Please design the chassis tub of a 0.65 kg toy car; we need 100,000 a year. Datum: mid-wheelbase on the ground, x forward, z up, in mm.

- Battery: 18.6 dia x 68, removed from below. Its door hooks in at the front and has one M2 screw at x −30.3. The board's supply socket, 10.2 x 5.2 on two 1.3 mm leads, must pass into the bay, where it meets the battery's plug beside the cell.
- Circuit board: 27 x 55, underside at z 64, centred on x 17.8, with 2 mm screws at (27.5, 23.5) and (27.6, −10.2). Its switch lever, at y 23.6, points down to z 52 and slides 4 mm.
- Suspension arms, front and rear: 16 wide, with 6.4 mm hinge barrels on 2 mm pins at x ±39, z 69.5 (rear 69.2).
- Four lower links: 3.8 mm eyes in 5 mm gaps, on 3.4 mm shoulder screws at x ±39, y ±21, z 58.3 (rear 58). A knock puts 120 N into one.
- Body: sits on top at z 76, with four 2 mm screws from below at x ±35.6, y ±35.7.

The axles rise 29 mm and 20 mm of ground clearance must remain, so stay above z 49. Dust and grit, no water.

The cell decides the plan. Between the hinge barrels there is 71.6 mm; a 68 mm cell lengthwise and two 1.5 mm walls would leave 0.6 mm for its leads. So it lies across, in a bay open below, and the board sits in front of it on moulded posts. Without its lugs the tub is 68 long, and it is 80.6 wide over its side boxes, with its floor at z 54.

ABS, injection moulded, walls mostly 1.5 mm, open at the top so that it draws straight. Slides core the pivot holes.

Each arm pin passes two cheeks about 3.2 mm thick. The right one grips the pin and the left one guides it. Each link eye lies between a 5.2 mm lug, which takes the thread, and a 2 mm cheek, which holds the screw's far end. With the lug alone, the screw would be a cantilever, with 120 N × 2.5 mm = 300 N mm at its thread. Ribs in the bay cradle the cell, and a boss in the floor takes a brass insert for the door screw.

The part in CadQuery (millimetres):

```python
"""Tub."""

import math
import cadquery as cq

WALL = 1.5
DRAFT = 1.0
PIN_SLIP = 2.06
PIN_TIGHT = 1.97
LEAD_IN = 0.3
PILOT = 1.6
CLEAR = 2.3
HEAD_ROOM = 4.3
WHEEL_PILOT = 2.05
WHEELBASE = 200
X = cq.Vector(1, 0, 0)
Y = cq.Vector(0, 1, 0)
Z = cq.Vector(0, 0, 1)
BOTH = (1, -1)
ROLLERS, ROLLER_RING, ROLLER_ANGLE = 8, 35, 45
ROLLER_R, ROLLER_END_R, ROLLER_EDGE, ROLLER_HALF = 7.5, 5.9, 0.7, 14  # of the wheels' rollers, which set the height of the axles
ROLLER_PHASE = {"rear left": 120, "rear right": 120, "front left": 90, "front right": 90}  # as the wheels stand, from +X toward +Z
ARM_HINGE = cq.Vector(61, 0, 27)
ARM_HALF = 8
ARM_CHEEK = 3.6
LINK_TUB = cq.Vector(61, 21, 15.8)
SHOULDER_L = 5
LINK_SHOULDER = 3.4
LINK_LUG = 5.2
LINK_CHEEK = 2
TUB_FLOOR, TUB_SEAM, TUB_RIM, TUB_X, TUB_Y, BOX_X, BOX_Y = 54, 59.5, 76, 34, 30, 29, 40.3
BOX_GROOVES, GROOVE_PITCH = 11, 4.7
LEG_X, LEG_Y = 35.6, 35.7
BAY_REAR, BAY_FRONT, BAY_Y, BAY_ROOF, DOOR_T = -27, 1, 38.2, 74.3, 1.4
CELL_L = 68
CELL_X = -16.2
CELL_Z = 64.85
DOOR_SCREW_X, DOOR_TAB_Y, DOOR_TAB_W, DOOR_TONGUE = -30.3, 10, 7, 7  # the tongue's half width
DOOR_NECK_L = 5
CLIP_D = 4
CLIP_T = 0.4
INSERT_D = 3
INSERT_L = 4
BOARD_AT = cq.Vector(17.8, 0, 64)
BOARD_HOLES, BOARD_RESTS = [(9.7, 23.5), (9.8, -10.2)], [(-10.5, 24.5), (-11.8, -19), (11.5, -25.5)]
SWITCH_AT = (0, 23.6)
LEAD_Y = 18.8
LEAD_TIE = cq.Vector(5, LEAD_Y, 70.2)
PLUG_W = 10.2
PLUG_T = 5.2
ROLLER_AXIS = cq.Vector(math.sin(math.radians(ROLLER_ANGLE)), 0, math.cos(math.radians(ROLLER_ANGLE)))


def lean(height, draft=DRAFT):
    return abs(height) * math.tan(math.radians(draft))


def group(parts):
    """The solids of several parts on one stack."""
    return cq.Workplane().newObject([solid for part in parts for solid in part.solids().vals()])


def outline(workplane, points, inset=0.0):
    """A closed wire on a workplane through corners (x, y) or (x, y, radius), drawn in by inset."""
    if sum(a[0] * b[1] - a[1] * b[0] for a, b in zip(points, [*points[1:], points[0]])) < 0:
        points = points[::-1]
    runs = []
    for before, here, after in zip([points[-1], *points], points, [*points[1:], points[0]]):
        corner = cq.Vector(*here[:2])
        into, onward = (corner - cq.Vector(*before[:2])).normalized(), (cq.Vector(*after[:2]) - corner).normalized()
        place = corner + Z.cross(into + onward) * (inset / (1 + into.dot(onward)))
        radius = max(here[2] - math.copysign(1, into.cross(onward).z) * inset, 0.3) if len(here) > 2 else 0
        reach = radius * math.tan(into.getAngle(onward) / 2)
        runs.append((place - into * reach, place + onward * reach))
    wire = workplane.moveTo(runs[0][1].x, runs[0][1].y)
    for start, end in [*runs[1:], runs[0]]:
        wire = wire.lineTo(start.x, start.y)
        if (end - start).Length > 1e-6:
            wire = wire.tangentArcPoint((end.x, end.y), relative=False)
    return wire.close()


def rectangle(x0, x1, y0, y1, radius=0):
    return [(x, y, radius) if radius else (x, y) for x, y in ((x0, y0), (x1, y0), (x1, y1), (x0, y1))]


def both_sides(points):
    """A symmetric outline from its half at positive y."""
    return [*points, *((p[0], -p[1], *p[2:]) for p in points[::-1] if p[1])]


def pad(points, z0, z1, inset=0.0, draft=DRAFT):
    """A plan outline at z0, extruded with draft to z1."""
    root = outline(cq.Workplane("XY", origin=(0, 0, z0)), points, inset).val()
    end = outline(cq.Workplane("XY", origin=(0, 0, z1)), points, inset + lean(z1 - z0, draft)).val()
    return cq.Workplane(obj=cq.Solid.makeLoft([root, end], True))


def box(x0, x1, y0, y1, z0, z1):
    return cq.Workplane().box(abs(x1 - x0), abs(y1 - y0), abs(z1 - z0), centered=False).translate((min(x0, x1), min(y0, y1), min(z0, z1)))


def along_y(points, y0, y1):
    """An outline (x, z), extruded from y0 to y1."""
    return outline(cq.Workplane("XZ", origin=(0, y0, 0)), points).extrude(y0 - y1)


def turned(points, at=(0, 0, 0), axis=Z):
    """An outline (radius, height), revolved about an axis square to X."""
    return outline(cq.Workplane(cq.Plane(at, X, X.cross(axis))), points).revolve(360, (0, 0, 0), (0, 1, 0))


def peg(at, axis, d, length, draft=0.7):
    """A boss, or the core pin of a hole: d across at its root."""
    return turned([(0, 0), (d / 2, 0), (d / 2 - lean(length, draft), length), (0, length)], at, axis)


def pilot(at, axis, d, depth):
    """A cored hole for a tapping screw, from its mouth inward, with a lead-in."""
    return turned([(0, -0.2), (d / 2 + 0.3, -0.2), (d / 2 + 0.3, 0), (d / 2 + 0.03, 0.3), (d / 2 - 0.03, depth), (0, depth)], at, axis)


def counterbore(seat, axis, head, shank, depth):
    """Room for a screw whose head lies on seat and looks along axis."""
    return turned([(0, -2.9), (shank / 2, -2.9), (shank / 2, 0), (head / 2, 0), (head / 2 + lean(depth, 0.7), depth), (0, depth)], seat, axis)


def roller_radius(along):
    return ROLLER_R - (ROLLER_R - ROLLER_END_R) * (along / ROLLER_HALF) ** 2


def ride_height(phase):
    """Of the axle, when a roller stands at that angle."""
    off = math.radians((phase + 90 + 180 / ROLLERS) % (360 / ROLLERS) - 180 / ROLLERS)
    slope = abs(math.sin(off)) * ROLLER_AXIS.x
    return round(max(ROLLER_RING * math.cos(off) + slope * u / 10 + roller_radius(u / 10) * math.sqrt(1 - slope ** 2) for u in range(round(10 * (ROLLER_HALF - ROLLER_EDGE / 2)))), 2)


def clevis(at):
    """Where the lug and the cheek round a link's eye begin in y."""
    return [(abs(at.y) - SHOULDER_L / 2 - LINK_LUG, LINK_LUG), (abs(at.y) + SHOULDER_L / 2, LINK_CHEEK)]


def pivot_pilot(at, side, thick):
    return pilot((at.x, side * (abs(at.y) - SHOULDER_L / 2), at.z), Y * -side, WHEEL_PILOT, thick + 0.3)


def clevis_holes(at, side):
    return [pivot_pilot(at, side, LINK_LUG), peg(on_side(at, side), Y * side, LINK_SHOULDER + 0.1, SHOULDER_L, 0)]


AXLE = {"rear": cq.Location((-WHEELBASE / 2, 0, ride_height(ROLLER_PHASE["rear left"]))), "front": cq.Location((WHEELBASE / 2, 0, ride_height(ROLLER_PHASE["front left"])), (0, 0, 1), 180)}
WAY = {"rear": -1, "front": 1}


def point(place, local):
    return cq.Vector(*(place * cq.Location(local)).toTuple()[0])


def on_side(at, side):
    return cq.Vector(at.x, side * abs(at.y), at.z)


def hard_point(end, local, side=1):
    """A point of the suspension in the car's coordinates."""
    return on_side(point(AXLE[end], local), side)


TUB_PLAN = both_sides([(-TUB_X, TUB_Y, 3), (-BOX_X, TUB_Y), (-BOX_X, BOX_Y, 2.5), (BOX_X, BOX_Y, 2.5), (BOX_X, TUB_Y), (TUB_X, TUB_Y, 3)])
BAY_PLAN = rectangle(BAY_REAR, BAY_FRONT, -BAY_Y, BAY_Y, 1.5)
CORNERS = [(a, b) for a in BOTH for b in BOTH]


def leg_ear(way, side):
    return [(way * x, side * y, *r) for x, y, *r in ((BOX_X - 1, TUB_Y - 1), (TUB_X - 0.4, TUB_Y - 1), (LEG_X + 3.4, LEG_Y - 2.4, 2), (LEG_X + 3.4, LEG_Y + 3.4, 3.2), (LEG_X - 3.4, LEG_Y + 3.4, 2), (BOX_X - 1, LEG_Y - 1))]


def on_board(x, y):
    return BOARD_AT + cq.Vector(x, y, 0)


def tub_room(inset):
    return pad(TUB_PLAN, TUB_RIM + 1, TUB_FLOOR + inset, inset).cut(pad(rectangle(BAY_REAR, BAY_FRONT, -50, 50), TUB_FLOOR, BAY_ROOF + inset * 0.9, -inset))


def clevis_rooms(end, side, depth):
    """Between the drafted faces of a link's lug and of its cheek, from the rim to that depth under the pivot."""
    pivot = hard_point(end, LINK_TUB)
    return [pad(rectangle(WAY[end] * (TUB_X - 1.2), pivot.x + WAY[end] * 3.5, side * inner, side * (inner + thick)), TUB_RIM, pivot.z - depth, -lean(TUB_RIM - pivot.z, 0.6), 0.6) for inner, thick in clevis(pivot)]


def tub_lugs(end, side):
    """A cheek for the upper arm's pin, and a ribbed clevis for the lower link."""
    way, hinge, pivot = WAY[end], hard_point(end, ARM_HINGE), hard_point(end, LINK_TUB)
    wall = way * (TUB_X - 1)
    ribbed = along_y([(wall, pivot.z - 3.4), (pivot.x + way * 3, pivot.z - 3.2, 3), (pivot.x + way * 3, pivot.z + 3.2, 3), (way * (TUB_X + 0.7), pivot.z + 3.4, 1), (way * (TUB_X + 0.3), TUB_RIM), (wall, TUB_RIM)], -TUB_Y, TUB_Y)
    return (
        along_y([(wall, TUB_RIM), (wall, TUB_FLOOR + 0.5), (hinge.x + way * 2.8, hinge.z - 2.8, 2.6), (hinge.x + way * 3, TUB_RIM)], side * ARM_HALF, side * (ARM_HALF + 4))
        .intersect(pad(rectangle(-50, 50, side * (ARM_HALF + 0.22), side * (ARM_HALF + ARM_CHEEK)), TUB_RIM, TUB_FLOOR, draft=0.6))
        .union(group([ribbed.intersect(room) for room in clevis_rooms(end, side, 4)]))
    )


def arm_pin_seat(end):
    """Where the pin's head stops, on the right cheek."""
    hinge = hard_point(end, ARM_HINGE)
    return hinge - Y * (ARM_HALF + ARM_CHEEK - lean(TUB_RIM - hinge.z, 0.6))


def arm_pin_holes(end):
    """The first cheek grips the knurl under the head; the point slips into the second."""
    grip = [(0, -0.2), (PIN_TIGHT / 2 + LEAD_IN, -0.2), (PIN_TIGHT / 2 + LEAD_IN, 0), (PIN_TIGHT / 2, LEAD_IN), (PIN_TIGHT / 2, ARM_HALF), (0, ARM_HALF)]
    return [turned(grip, arm_pin_seat(end), Y), peg(hard_point(end, ARM_HINGE), Y, PIN_SLIP, ARM_HALF + 4, 0)]


def door_boss_room():
    """From below: the way of the screw, and the seat of the insert, which the screw draws onto its shoulder."""
    seat, top = DOOR_NECK_L, DOOR_NECK_L + INSERT_L
    return turned([(0, 0), (CLEAR / 2 + 0.4, 0), (CLEAR / 2, seat), (INSERT_D / 2 - 0.04, seat), (INSERT_D / 2 - 0.04, top - LEAD_IN), (INSERT_D / 2 + LEAD_IN, top + 0.05), (0, top + 0.05)], (DOOR_SCREW_X, 0, TUB_FLOOR))


def bay_ribs(side):
    """A saddle and an end stop for the cell, with the door against their feet."""
    return (
        pad(rectangle(BAY_REAR - 0.6, BAY_FRONT + 0.6, side * 26 - 0.6, side * 26 + 0.6), TUB_FLOOR + DOOR_T, BAY_ROOF + 0.5, draft=-0.6)
        .cut(along_y([(CELL_X - 9.6, TUB_FLOOR), (CELL_X - 9.4, CELL_Z + 9.4, 9.2), (CELL_X + 9.4, CELL_Z + 9.4, 9.2), (CELL_X + 9.6, TUB_FLOOR)], -40, 40))
        .cut(along_y([(CELL_X + 11.2, TUB_FLOOR), (CELL_X + 11.4, CELL_Z + 7, 1.5), (BAY_FRONT - 1.4, CELL_Z + 7, 1.5), (BAY_FRONT - 1.2, TUB_FLOOR)], -40, 40))  # way of the leads
        .union(pad(rectangle(CELL_X - 3.6, CELL_X - 2.4, side * (CELL_L / 2 + 0.4), side * (BAY_Y + 0.3)), TUB_FLOOR + DOOR_T, BAY_ROOF + 0.5, draft=-0.6))
    )


def lead_way():
    """A hole in the bay's roof that the supply socket passes, and a slot below it for its leads."""
    return [pad(rectangle(BAY_FRONT - PLUG_T - 1.8, BAY_FRONT - 0.6, LEAD_Y - PLUG_W / 2 - 0.5, LEAD_Y + PLUG_W / 2 + 0.5), TUB_RIM, BAY_ROOF - 0.1),
            pad(rectangle(BAY_FRONT - 1, BAY_FRONT + 3, LEAD_Y - 1, LEAD_Y + 1), TUB_RIM, LEAD_TIE.z - 1.6)]


def groove(x, side):
    """A V down the box's side, leaning with its draft."""
    mouth = outline(cq.Workplane("XY", origin=(0, 0, TUB_RIM - 1)), [(x, side * (BOX_Y - 0.35)), (x + 0.7, side * (BOX_Y + 0.35)), (x - 0.7, side * (BOX_Y + 0.35))])
    return cq.Workplane(obj=cq.Solid.extrudeLinear(mouth.val(), [], cq.Vector(0, -side * lean(24), -24)))


switch, post = on_board(*SWITCH_AT), BOARD_AT.z - TUB_FLOOR - 1
legs = [cq.Vector(way * LEG_X, side * LEG_Y, TUB_RIM) for way, side in CORNERS]
grooves = [groove((k - (BOX_GROOVES - 1) / 2) * GROOVE_PITCH, side) for k in range(BOX_GROOVES) for side in BOTH]
seams = [box(way * (BOX_X + 0.3), way * (TUB_X + 1), side * (TUB_Y - 3.6), side * (TUB_Y + 1), TUB_FLOOR - 1, TUB_SEAM).cut(pad(TUB_PLAN, TUB_RIM, TUB_FLOOR - 2, 0.35)) for way, side in CORNERS]

tub = pad(TUB_PLAN, TUB_RIM, TUB_FLOOR)
tub = tub.union(group([*(pad(leg_ear(way, side), TUB_RIM, TUB_RIM - 2.2) for way, side in CORNERS), *(peg(leg - Z, -Z, 6.5, 3.8) for leg in legs), *(tub_lugs(end, side) for end in AXLE for side in BOTH)]))
tub = tub.cut(group([tub_room(WALL), pad(BAY_PLAN, TUB_FLOOR - 0.1, BAY_ROOF), *grooves, *seams]))

# Bay ribs, the door screw's boss and the board's posts
tub = tub.union(group([
    bay_ribs(1), bay_ribs(-1),
    pad(rectangle(-TUB_X + 1, BAY_REAR - 0.6, -DOOR_TONGUE - 1.6, DOOR_TONGUE + 1.6), TUB_FLOOR + 1, TUB_FLOOR + 3),
    pad(rectangle(-TUB_X + 1, BAY_REAR - 0.6, -3.4, 3.4), TUB_FLOOR + 2, TUB_FLOOR + DOOR_NECK_L + INSERT_L),
    *(peg(on_board(*at), -Z, 4.2, post, -0.7) for at in BOARD_HOLES),
    *(peg(on_board(*at), -Z, 2.4, post, -0.7) for at in BOARD_RESTS),
]))

# Slots for the door and the switch
slots = [box(BAY_FRONT - 1, BAY_FRONT + WALL + 0.1, side * DOOR_TAB_Y - DOOR_TAB_W / 2 - 0.2, side * DOOR_TAB_Y + DOOR_TAB_W / 2 + 0.2, TUB_FLOOR - 1, TUB_FLOOR + WALL + 2.2) for side in BOTH]
slots += [box(-TUB_X - 1, BAY_REAR + 1, -DOOR_TONGUE - 0.2, DOOR_TONGUE + 0.2, TUB_FLOOR - 1, TUB_FLOOR + DOOR_T), box(switch.x - 4.5, switch.x + 4.5, switch.y - 2, switch.y + 2, TUB_FLOOR - 1, TUB_FLOOR + 2)]
tub = tub.cut(group([*slots, *lead_way()]))

holes = [door_boss_room(), box(-TUB_X - 1, DOOR_SCREW_X + CLIP_D / 2 + 0.3, -CLIP_D / 2 - 0.3, CLIP_D / 2 + 0.3, TUB_FLOOR, TUB_FLOOR + DOOR_T + CLIP_T + 0.15),  # with the slit of its clip
         *(pilot(on_board(*at), -Z, PILOT, 7) for at in BOARD_HOLES), *(counterbore(leg - Z * 2, -Z, HEAD_ROOM - 0.2, CLEAR, 5) for leg in legs)]
for end in AXLE:
    holes += [*arm_pin_holes(end), *(hole for side in BOTH for hole in clevis_holes(hard_point(end, LINK_TUB), side))]
tub = tub.cut(group(holes))

result = tub
```
